This is a humanoid robot's lower-leg bone, needed 200 times a year for indoor use. Datum: the middle of the knee axle; mm.

- Knee: Ø16 axle, locked by an M5 set screw from behind. Thigh walls 62 apart; a Ø26 thrust ring, 6.9 thick, fills each gap with 0.1 play and must be kept central.
- Knee link: fork 15.3 wide on a Ø10 pin, 22 forward, 29 above; 9.1 kN.
- Ankle: cross 20 wide on a Ø12 pin, 15 forward, 389 below; 5.1 kN. At full lean its nose meets a 4 thick rubber pad, 14 above the pin.
- Both pins turn in bushes 2 larger than the pin, flanges 1 thick, 0.15 play.
- Two calf drives: Ø10 spigots, 12 behind, 72 below, seats 50 apart. At full lean their housings come to 14 forward, and to 20 with the foot rolled its full 30° as well.
- Two Ø14 × 8 knee buffers, 12 each side, 29.5 below, faces 13.5 behind.
- M3 screws for a knee cover and M4 cable clips.

Knee, lever, drive seats and ankle must stay in line over 440 mm, so they share one milled 7075 piece.

The neighbours fix the widths at the joints. The knee end is 50 mm wide with a 1 mm seat for each thrust ring. The lever is 13 mm wide and the ankle fork 22.3 mm, each leaving room for two flanges and their play. Beside the lever's Ø12 bore, 9.1 kN acts on 7 × 13 = 91 mm², or 100 MPa. The two ankle cheeks see about 25 MPa.

Between the joints the shape is free. The front is half an ellipse that narrows toward the ankle. The back is flat, 20.5 mm forward of the knee axis, and so 6.5 mm clear of the drives at full lean with the foot level. The foot's roll sets this place: with the foot rolled 30° as well, a housing would cut about 0.6 mm into the outer edge of a back at 18.5 mm, and passes this one with about 1.3 mm to spare. Two pockets in the back, 34 and 26 mm wide, take out metal near the middle and leave the outer walls to resist bending. The roof of the ankle fork is 18 mm above the pin, so the pad meets the nose there.

CAD program (CadQuery, mm):

```python
"""Shin. x is the robot's left and y its back; z counts from the floor, so the middle of the knee axle lies at (0, 0, 484)."""

import math
import cadquery as cq

KNEE_AXIS = (0, 484)
ANKLE = (-15, 95)
PITCH = {2: 0.4, 2.5: 0.45, 3: 0.5, 4: 0.7, 5: 0.8, 6: 1, 8: 1.25, 10: 1.5}
TIGHT = 0.02
SLIP = 0.04
LEAD = 0.4
BALL_SPIGOT = (10, 12)  # a calf drive's balls stand in reamed holes on these
KNEE_LEVER = (-22, 513)
CALF_TOP = (25, 12, 412)
SHIN_HALF = 25
MAIN_PIN = 16
LINK_PIN = 10
ANKLE_PIN = 12
THRUST_D = 26
THRUST_SEAT = 1
KNEE_BUFFERS, KNEE_BUFFER, KNEE_BUFFER_Y = ((-12, 454.5), (12, 454.5)), (14, 8), 13.5  # they stop the knee just past its full bend
CALF_CLIP = (7, 1.5, 429)
SHIN_CLIP = (3, -5, 246)
BUSH_FLANGE, FORK_PLAY = 1, 0.3  # of the flanged bushes, and their end play in each fork
BUSHED = BUSH_FLANGE + FORK_PLAY / 2  # from a face that a bush sits on to the face across from it
LEVER_HALF = 6.5
KNEE_SCREWS = ((-24, 412), (-20, 436))
SHIN_TOP, SHIN_BOTTOM, SHIN_WIDEST, SHIN_BACK = (400, 30, -52), (106, 22, -48.5), -19, -20.5  # z, half width, y of the front; the back clears the calf drives at full lean and roll
CROSS_HALF = 10
ANKLE_ROOF = 113


def belt(*wheels):
    """The outline that a belt takes anticlockwise round circles (y, z, radius); a negative radius is a hollow."""
    headings = [math.atan2(b[1] - a[1], b[0] - a[0]) - math.asin((b[2] - a[2]) / math.dist(a[:2], b[:2])) for a, b in zip(wheels, wheels[1:] + wheels[:1])]
    outline = cq.Workplane("YZ")
    for k, (u, v, r) in enumerate(wheels):
        start, end = headings[k - 1], headings[k]
        sweep = (end - start) % math.tau if r > 0 else -((start - end) % math.tau)
        on = [(u + r * math.sin(t), v - r * math.cos(t)) for t in (start, start + sweep / 2, end)]
        outline = outline.lineTo(*on[0]) if k else outline.moveTo(*on[0])
        outline = outline.threePointArc(on[1], on[2])
    return outline.close()


def pocket(half, bottom, top, front, radius):
    """A pocket from the back, with rounded corners."""
    return (
        cq.Workplane("XY")
        .box(2 * half, 10 - front, top - bottom, centered=(True, False, False))
        .edges("|Y")
        .fillet(radius)
        .translate((0, front, bottom))
    )


def bore(axis, diameter, half):
    """A reamed or bored hole along x with a lead-in chamfer at both ends."""
    r = diameter / 2
    return (
        cq.Workplane("XY")
        .polyline([(-half, 0), (-half, r + LEAD), (-half + LEAD, r), (half - LEAD, r), (half, r + LEAD), (half, 0)])
        .close()
        .revolve(360, (0, 0, 0), (1, 0, 0))
        .translate((0, *axis))
    )


def tapped(face, places, size, depth):
    """Blind threads: the thread at its major diameter, and the tap drill three pitches deeper."""
    drill = face.pushPoints(places).circle(round(size - PITCH[size], 2) / 2).extrude(depth + 3 * PITCH[size])
    return face.pushPoints(places).circle(size / 2).extrude(depth).union(drill)


def shin_front(z):
    """Half width, y of the widest line and y of the crest of the shin's half-elliptic front."""
    t = (z - SHIN_BOTTOM[0]) / (SHIN_TOP[0] - SHIN_BOTTOM[0])
    return SHIN_BOTTOM[1] + t * (SHIN_TOP[1] - SHIN_BOTTOM[1]), SHIN_WIDEST, SHIN_BOTTOM[2] + t * (SHIN_TOP[2] - SHIN_BOTTOM[2])


def shin_section(z):
    half, middle, crest = shin_front(z)
    return (
        cq.Workplane("XY", origin=(0, 0, z))
        .moveTo(-half, middle)
        .ellipseArc(half, middle - crest, 180, 360)
        .lineTo(half, 40)
        .lineTo(-half, 40)
        .close()
        .val()
    )


knee_end, boss = SHIN_TOP[0], CALF_TOP[1:]
side = belt((*KNEE_AXIS, 17), (-35, 404, 10), (-45.5, 275, 10), (-45.5, 210, 10), (-30, 110, 10), (*ANKLE, 12), (SHIN_BACK + 14, 125, -14), (SHIN_BACK + 14, 380, -14), (*boss, 10), (52, 456, -40))
flank = cq.Workplane("YZ", origin=(-SHIN_HALF, 0, 0))

shin = cq.Workplane(obj=cq.Solid.makeLoft([shin_section(ANKLE[1] - 15), shin_section(KNEE_LEVER[1])], True))
shin = shin.intersect(side.extrude(40, both=True))  # this leaves the two flat facets on the front

cheek = (
    flank.polyline([(-60, knee_end), (SHIN_BACK, knee_end), (SHIN_BACK, 370), (40, 370), (40, 520), (-60, 520)])
    .close()
    .extrude(SHIN_HALF - 40)
)
shin = shin.cut(cheek).cut(cheek.mirror("YZ"))

lever = belt((*KNEE_LEVER, 9.5), (-42, 482, -22), (-12, 455, 10), (*KNEE_AXIS, 17))
shin = shin.union(lever.extrude(LEVER_HALF, both=True))

shin = shin.cut(pocket(CROSS_HALF + BUSHED, 60, ANKLE_ROOF, -60, 5.5))
shin = shin.cut(pocket(17, 253, 372, -34, 8))  # pockets in the back
shin = shin.cut(pocket(13, 135, 239, -34, 8))

# the bore of the knee axle, with a seat for a thrust ring at each end
shin = shin.cut(flank.pushPoints([KNEE_AXIS]).circle(MAIN_PIN / 2).extrude(2 * SHIN_HALF))
seat = flank.pushPoints([KNEE_AXIS]).circle((THRUST_D + SLIP) / 2).extrude(THRUST_SEAT)
shin = shin.cut(seat).cut(seat.mirror("YZ"))

shin = shin.cut(bore(boss, BALL_SPIGOT[0] + TIGHT, SHIN_HALF))
shin = shin.cut(
    cq.Workplane("XZ", origin=(0, 20, 0))
    .pushPoints(KNEE_BUFFERS)
    .circle((KNEE_BUFFER[0] + SLIP) / 2)
    .extrude(20 - KNEE_BUFFER_Y + KNEE_BUFFER[1])
)
shin = shin.cut(cq.Workplane("XZ", origin=(0, 30, 0)).pushPoints([(0, KNEE_AXIS[1])]).circle(5 / 2).extrude(30))  # for the set screw on the pin
shin = shin.cut(tapped(cq.Workplane("XZ", origin=(0, SHIN_BACK, 0)), [SHIN_CLIP[1:]], 4, 7))
shin = shin.cut(bore(KNEE_LEVER, LINK_PIN + 2, LEVER_HALF))
shin = shin.cut(flank.pushPoints([ANKLE]).circle((ANKLE_PIN + 2) / 2).extrude(2 * SHIN_HALF))
for threads in (tapped(flank, KNEE_SCREWS, 3, 7), tapped(flank, [CALF_CLIP[1:]], 4, 7)):
    shin = shin.cut(threads).cut(threads.mirror("YZ"))

result = shin
```
